This piece is the front of a toy robot's ball-shaped head, 92 mm across, and carries what the robot sees and signals with. From the ball's centre, x is sideways, y up, z forward.

- Rear shell: joins at z = 0. Its two screw posts end at (±19, -20, 14), for 2.2 mm tapping screws.
- Visor: 2 mm thick, covers everything above y -5.5, flush with the ball.
- Eyes: oval inserts 25.2 x 30.8 mm, centred 22.8 mm out on lines 7° below horizontal, undersides at radius 44. Lamps behind must light their rims.
- Ears: flat seats 31.4 mm out, tilted 7°. Hooks on a 34.6 mm circle catch 29.2 mm out.
- Camera: 8.5 mm square body, front at z 30.5, y 23.5; lens 5.6 mm.
- Infrared sender looks out at y 10.
- Mouth lens: 13 x 4.2 mm oval at y -28.
- Circuit board: holes at (±9, 12.5), front face at z 18.6.
- Neck tube: 24 mm, from below.
- Torso: its round neck, 35 mm across at the top, ends at y -47.7; the head turns just above it and must not rub.
- Indoor use, handled by children; 10,000 yearly.

So many seats on one curved skin call for moulding, and ABS gives a good visible surface. The wall is 2 mm.

- Under visor and eyes the skin is sunk to radius 43.9, which leaves 0.1 mm below parts that end at 44.
- Behind each eye the shell is open except for a narrow ledge, so the lamps reach the rim all round. These edges lean 4°, because the two mould halves shut on each other there.
- The camera drops into an 8.8 mm square socket and looks through a 5.9 mm hole, so the shell itself aims it.
- Slim 4.2 mm bosses take the screws of the rear shell and the board. All screws come from behind and none shows in the face.
- A lip on the rim lines up the two shells.
- Half of each ear hole and half of the neck hole lie in this piece, so they form along the mould's pull without slides.

The model, in CadQuery:

```python
"""Face shell."""

import math
import cadquery as cq

WALL = 2.0
DRAFT, BOSS_DRAFT = 1.0, 0.6
SHUT_OFF = 4.0  # an opening's edge leans by this where the mould's halves shut on each other along it
RUN_OUT = 25.0  # openings at a seam run on this far outside, through the mould's steel
LIP_HEIGHT, LIP_PLAY = 1.2, 0.15
BELOW_SEAM = -2.0  # skins run on this far past the seam, for the lip
PILOT_D = 1.7  # holes for 2.2 mm tapping screws: thread
BOSS_D, THREAD_GRIP = 4.2, 8.0
HEIGHT = 430.0
NECK_Z, NECK_R, NECK_TUBE_D = 335.8, 17.5, 24.0
BOARD_THICK = 1.6
HEAD_R, CROWN_PROUD = 46.0, 0.5
HEAD_Z = HEIGHT - HEAD_R - CROWN_PROUD
VISOR_INSIDE = HEAD_R - WALL
SKULL_R = VISOR_INSIDE - 0.1  # the shells are sunk to this radius under visor and eyes
HEAD_NECK_Y = NECK_Z + 0.5 - HEAD_Z
EAR_TILT = 7.0
EAR_SEAM = 31.4
EAR_HOLE_R = 17.6
EYE_X = 22.8
EYE_SIZE = (12.6, 15.4)
EYE_LEDGE = 1.8
EYE_WINDOW_X = EYE_X + 0.5
EYE_WINDOW_END = 21.0
VISOR_FRONT = -5.5
CAMERA_Y = 23.5
LENS_D = 5.6
CAMERA_SEAT = 30.5
CAMERA_SIDE = 8.5
MOUTH_Y = -28.0
MOUTH_SIZE = (6.5, 2.1)
INFRARED_Y = 10.0
HEAD_SCREWS, HEAD_JOINT = [(19, -20), (-19, -20)], 14.0
HEAD_BOARD_Z, HEAD_BOARD_HOLES, INFRARED_D = 17.0, [(9, 12.5), (-9, 12.5)], 9.0


def slope(degrees):
    return math.tan(math.radians(degrees))


def pad(side, r, y, root, tip, size_at):
    """A square with round corners raised from root to tip, narrowing by its draft; true to size at size_at."""
    rings = []
    for z in (tip, root):
        grow = (z - size_at) * slope(DRAFT)
        ring = cq.Sketch().rect(side + 2 * grow, side + 2 * grow).vertices().fillet(r + grow)
        rings.append(ring.moved(cq.Location((0, y, z))))
    return cq.Workplane("XY").placeSketch(*rings).loft(ruled=True)


def post(x, y, d, root, tip):
    """A round boss or core pin of diameter d at its tip."""
    length = abs(root - tip)
    way = cq.Vector(0, 0, math.copysign(1, root - tip))
    return cq.Workplane(obj=cq.Solid.makeCone(d / 2, d / 2 + length * slope(BOSS_DRAFT), length, cq.Vector(x, y, tip), way))


def block(x=(-400, 400), y=(-400, 400), z=(-400, 400)):
    """A box between limits; open wherever none is given."""
    return cq.Workplane("XY", origin=(x[0], y[0], z[0])).box(x[1] - x[0], y[1] - y[0], z[1] - z[0], centered=False)


def ball(r):
    """A sphere with its poles on the X axis, and its seam on the side that is cut away."""
    return cq.Workplane(cq.Plane((0, 0, 0), (0, 0, -1), (1, 0, 0))).sphere(r)


def screw_boss(x, y, tip):
    """The boss of a tapping screw, on the side of its thread."""
    return post(x, y, BOSS_D, tip + 55, tip)


def pilot(x, y, mouth, end):
    """The hole in which a tapping screw cuts its thread. It is true to size halfway along that thread, and its draft closes it toward the point."""
    return post(x, y, PILOT_D - 2 * (abs(end - mouth) - THREAD_GRIP / 2) * slope(BOSS_DRAFT), mouth, end)


EYES = [-EAR_TILT, 180 + EAR_TILT]  # their turns about the Z axis


def between_ears(distance):
    """The wedge between the two planes on which the ears sit."""

    def outline(z):
        half = lambda y: (distance - z * slope(BOSS_DRAFT)) / math.cos(math.radians(EAR_TILT)) + y * slope(EAR_TILT)
        return [(side * half(y), y) for side, y in ((-1, -70), (1, -70), (1, 70), (-1, 70))]

    return (
        cq.Workplane("XY", origin=(0, 0, -70))
        .polyline(outline(-70)).close()
        .workplane(offset=140)
        .polyline(outline(70)).close()
        .loft(ruled=True)
    )


def eye_prism(grow, angle):
    return (
        cq.Workplane("XY", origin=(EYE_X, 0, 22))
        .ellipse(EYE_SIZE[0] + grow, EYE_SIZE[1] + grow)
        .extrude(30)
        .rotate((0, 0, 0), (0, 0, 1), angle)
    )


def head_skin(depth):
    """The ball with its neck, flat under the ears, and sunk under the visor and the eyes."""
    neck_plane = cq.Plane((0, HEAD_NECK_Y + depth - 0.3, 0), (0, 0, -1), (0, 1, 0))
    neck = cq.Workplane(obj=cq.Solid.makeCone(NECK_R - 0.8 - depth / 2, NECK_R + 11 - depth / 2, 12.3).moved(neck_plane.location))
    end = HEAD_NECK_Y + depth - 0.1
    lean = 80 * slope(BOSS_DRAFT)
    neck = neck.intersect(
        cq.Workplane("XY", origin=(0, end / 2, -10))
        .rect(140, -end)
        .workplane(offset=80)
        .rect(140 - 2 * lean, -end - 2 * lean)
        .loft(ruled=True)
    )
    skin = (
        between_ears(EAR_SEAM - depth)
        .intersect(block(z=(BELOW_SEAM - depth, 70)))
        .intersect(ball(HEAD_R - depth).union(neck))
    )
    sunk = [block(y=(VISOR_FRONT - 0.1 - depth, 70)), *(eye_prism(0.05 + depth, angle) for angle in EYES)]
    for zone in sunk:
        skin = skin.cut(zone.cut(ball(SKULL_R - depth)))
    return skin


# half a housing, with a lip along its rim
lip = head_skin((WALL + LIP_PLAY) / 2).intersect(block(z=(-LIP_HEIGHT, 0.5)))
face = head_skin(0).intersect(block(z=(0, 400))).union(lip).cut(head_skin(WALL))

# bosses, cut off where they have run well into the wall
bosses = pad(CAMERA_SIDE + 3, 1.5, CAMERA_Y, 45, CAMERA_SEAT - 3, CAMERA_SEAT)
for x, y in HEAD_SCREWS:
    bosses = bosses.union(screw_boss(x, y, HEAD_JOINT))
for x, y in HEAD_BOARD_HOLES:
    bosses = bosses.union(screw_boss(x, y, HEAD_BOARD_Z + BOARD_THICK))
face = face.union(bosses.intersect(head_skin(1.3)))

# the camera's seat
face = face.cut(
    cq.Workplane("XY", origin=(0, CAMERA_Y, CAMERA_SEAT - 4))
    .box(CAMERA_SIDE + 0.3, CAMERA_SIDE + 0.3, 4, centered=(True, True, False))
    .edges("|Z")
    .fillet(0.5)
)

for x, y in HEAD_SCREWS:
    face = face.cut(pilot(x, y, HEAD_JOINT, HEAD_JOINT + 14))
for x, y in HEAD_BOARD_HOLES:
    face = face.cut(pilot(x, y, HEAD_BOARD_Z + BOARD_THICK, HEAD_BOARD_Z + BOARD_THICK + 16))

# infrared sensor, mouth and lens
face = face.cut(cq.Workplane("XY", origin=(0, INFRARED_Y, 38)).circle(INFRARED_D / 2).extrude(12))
face = face.cut(cq.Workplane("XY", origin=(0, MOUTH_Y, 28)).ellipse(MOUTH_SIZE[0] + 0.2, MOUTH_SIZE[1] + 0.2).extrude(32))
face = face.cut(post(0, CAMERA_Y, LENS_D + 0.3, 50, CAMERA_SEAT))

# Behind each eye the shell is open but for a ledge, so that the lamps reach the ring all round.
window_size = (EYE_SIZE[0] - EYE_LEDGE, EYE_SIZE[1] - EYE_LEDGE)
window_length = 52 - EYE_WINDOW_END
window_lean = window_length * slope(SHUT_OFF)
window = (
    cq.Workplane("XY", origin=(EYE_WINDOW_X, 0, EYE_WINDOW_END))
    .ellipse(*window_size)
    .workplane(offset=window_length)
    .ellipse(window_size[0] + window_lean, window_size[1] + window_lean)
    .loft(ruled=True)
)

# The holes for the ears' hooks and the neck adapter, half in each shell.
ear = (
    cq.Workplane(cq.Plane((EAR_SEAM - 4, 0, 0), (0, 0, -1), (1, 0, 0)))
    .circle(EAR_HOLE_R)
    .extrude(RUN_OUT + 4)
)
for angle in EYES:
    face = face.cut(window.rotate((0, 0, 0), (0, 0, 1), angle))
    face = face.cut(ear.rotate((0, 0, 0), (0, 0, 1), angle))
neck_tube = cq.Solid.makeCylinder(NECK_TUBE_D / 2 + 0.1, RUN_OUT + 4, cq.Vector(0, HEAD_NECK_Y - RUN_OUT, 0), cq.Vector(0, 1, 0))
face = face.cut(cq.Workplane(obj=neck_tube))

result = face
```
